Closing the inboard side of a hub motor, this part turns with the wheel and holds one of its two bearings. Distances run inboard from the tyre's middle. The hub shell ends at 21 mm with a 146 mm bore, a 166 mm rim and six M4 threads on a 156 mm circle. The tyre on that rim has its side recessed to the same 21 mm, out to a 176 mm circle, for a flange that holds it. The bearing, 17 × 40 × 12 mm, lies at 11 to 23 mm and takes 2.6 kN from kerbs; a 17 × 30 × 7 mm shaft seal lies at 24 to 31. An encoder ring of 50 mm bore sits at 11 to 14 mm. The fixed windings reach 16.5 mm, between radii of 51 and 62 mm. A brake's 38 mm seal runs on this part at 28.5 to 32.5 mm, and its disc, at 34 to 43 mm, has a 28 mm hole with flats 24 mm apart and puts in 10 N m. Spray and grit surround it; 100 are made a year.

Bearing, seals and register must share one axis, so I turn the cover from 6061-T6, working from both sides. A 7 mm deep spigot centres it in the shell, with a groove for a 2 mm O-ring. The cover's 174 mm flange overlaps the rim by 4 mm all round and keeps the tyre on.

Inside, a recess between radii of 27 and 68 mm clears the windings by 4.5 mm and leaves a 4 mm wall. The central boss keeps its full depth round the bearing and carries the encoder ring on its 50 mm outside.

Inboard, the boss steps down to a 38 mm shoulder for the brake's seal, then to a 28 mm neck with two milled flats that turn the disc. A rubber lip with grit under it would wear a groove in bare aluminium, so the part is hard anodised. Bearing and shaft seal press into bores of 39.98 and 30 mm. Both are masked from the anodising: a coat of 0.05 mm, half of it growth, would narrow the bearing's bore to 39.93 mm and pinch the bearing.

The part in build123d (millimetres):

```python
"""Hub cover. Z runs outward from the tyre's middle, so the brief's inboard distances are negative here."""

from math import radians, sin, tan
from build123d import *

SPRING_D = 26
SPRING_WIRE = 5
RIM_HALF = 21
FLANGE_D = 174
HUB_HALF = 25
HUB_BORE = 146
HUB_SCREW_CIRCLE = 156
BEARING_D = 40
BEARING_WIDTH = 12
INNER_BEARING = -23
BEARING_SEAT = BEARING_D - 0.02
SEAL_D, NECK_D, NECK_FLATS, NECK_START, NECK_END = 30, 28, 24, -33, -42
BRAKE_SEAL = (38, 48, 4)
BRAKE_FRONT = -28.5
FLIP = Rot(X=180)
SIDES = (-1, 1)
CLEARANCE = {3: 3.4, 4: 4.5, 5: 5.5, 6: 6.6, 8: 9}


def corners(points):
    """Each corner (u, v) or (u, v, radius) of a closed outline, with the ways to its two neighbours."""
    spots = [Vector(*p[:2]) for p in points]
    for k, spot in enumerate(spots):
        back, ahead = spots[k - 1] - spot, spots[(k + 1) % len(spots)] - spot
        yield spot, back.normalized(), ahead.normalized(), points[k][2] if len(points[k]) > 2 else 0


def outline(points, plane=Plane.XY):
    """A sketch through corners; a third number rounds that corner."""
    runs = []
    for spot, back, ahead, radius in corners(points):
        half = radians(back.get_angle(ahead)) / 2
        reach = radius / tan(half)
        crest = spot + (back + ahead).normalized() * (radius / sin(half) - radius) if radius else None
        runs.append((spot + back * reach, crest, spot + ahead * reach))
    with BuildSketch(plane) as sketch:
        with BuildLine():
            for k, (start, crest, end) in enumerate(runs):
                if (start - runs[k - 1][2]).length > 1e-6:
                    Line(runs[k - 1][2], start)
                if crest is not None:
                    ThreePointArc(start, crest, end)
        make_face()
    return sketch.sketch


def frame(u0, v0, u1, v1, radius=0):
    return [(u0, v0, radius), (u1, v0, radius), (u1, v1, radius), (u0, v1, radius)]


def at_z(z):
    return Plane.XY.offset(z)


def prism(points, at, start, end, mode=Mode.ADD):
    """Extrudes an outline between two planes of one family."""
    way = at(end).origin - at(start).origin
    return extrude(outline(points, at(start)), way.length, dir=way.normalized(), mode=mode)


def block(x0, x1, y0, y1, z0, z1, radius=0, mode=Mode.ADD):
    return prism(frame(x0, y0, x1, y1, radius), at_z, z0, z1, mode)


def turned(points, mode=Mode.ADD):
    """Revolves a half section of (radius, z) corners about Z."""
    return revolve(outline(points, Plane.XZ), Axis.Z, mode=mode)


def drill(places, diameter, depth):
    """Holes that reach depth to each side of their places."""
    with Locations(*places):
        Cylinder(diameter / 2, 2 * depth, mode=Mode.SUBTRACT)


def circle(diameter, count, z=0, first=0):
    return [Rot(Z=first + 360 * k / count) * Pos(diameter / 2, 0, z) for k in range(count)]


def each(parents, children):
    return [parent * child for parent in parents for child in children]


HUB_SCREWS = each(circle(HUB_SCREW_CIRCLE, 6, -HUB_HALF), [FLIP])
SPIGOT_R = SPRING_D / 2 - SPRING_WIRE - 0.5
BOSS_R = 25
COVER_TOP, SPIGOT_TOP, SPIGOT_R, ORING_GROOVE, COVER_POCKET = INNER_BEARING + BEARING_WIDTH, -14, HUB_BORE / 2 - 0.03, (71.4, -18.6, -15.8), (27, 68)
COVER_SPIGOT = [(BOSS_R - 0.4, COVER_TOP), (BOSS_R, COVER_TOP - 0.4), (BOSS_R, SPIGOT_TOP), (SPIGOT_R - 0.5, SPIGOT_TOP), (SPIGOT_R, SPIGOT_TOP - 0.5), (SPIGOT_R, -RIM_HALF), (FLANGE_D / 2, -RIM_HALF)]
SEAL_TRACK = BRAKE_SEAL[0] / 2
COVER_NECK = [(NECK_D / 2 - 0.6, NECK_END), (NECK_D / 2, NECK_END + 0.6), (NECK_D / 2, NECK_START), (SEAL_TRACK - 0.6, NECK_START), (SEAL_TRACK, NECK_START + 1.2),
              (SEAL_TRACK, BRAKE_FRONT + 1.5), (BOSS_R, BRAKE_FRONT + 1.5), (BOSS_R, -HUB_HALF), (FLANGE_D / 2 - 0.5, -HUB_HALF), (FLANGE_D / 2, 0.5 - HUB_HALF)]
COVER_IN = [(BEARING_D / 2 + 0.5, COVER_TOP), (BEARING_SEAT / 2, COVER_TOP - 0.8), (BEARING_SEAT / 2, INNER_BEARING), (SEAL_D / 2 + 0.5, INNER_BEARING),
            (SEAL_D / 2, INNER_BEARING - 0.8), (SEAL_D / 2, INNER_BEARING - 8), (9.5, INNER_BEARING - 8), (9.5, NECK_END)]

with BuildPart() as cover:
    turned(COVER_NECK + COVER_SPIGOT[::-1] + COVER_IN)
    turned(frame(COVER_POCKET[0], -RIM_HALF, COVER_POCKET[1], SPIGOT_TOP), Mode.SUBTRACT)
    turned(frame(*ORING_GROOVE[:2], HUB_BORE / 2, ORING_GROOVE[2]), Mode.SUBTRACT)
    for side in SIDES:
        block(side * NECK_FLATS / 2, side * NECK_D, -NECK_D, NECK_D, NECK_END, NECK_START, mode=Mode.SUBTRACT)
    drill(HUB_SCREWS, CLEARANCE[4], 4)

result = cover.part
```
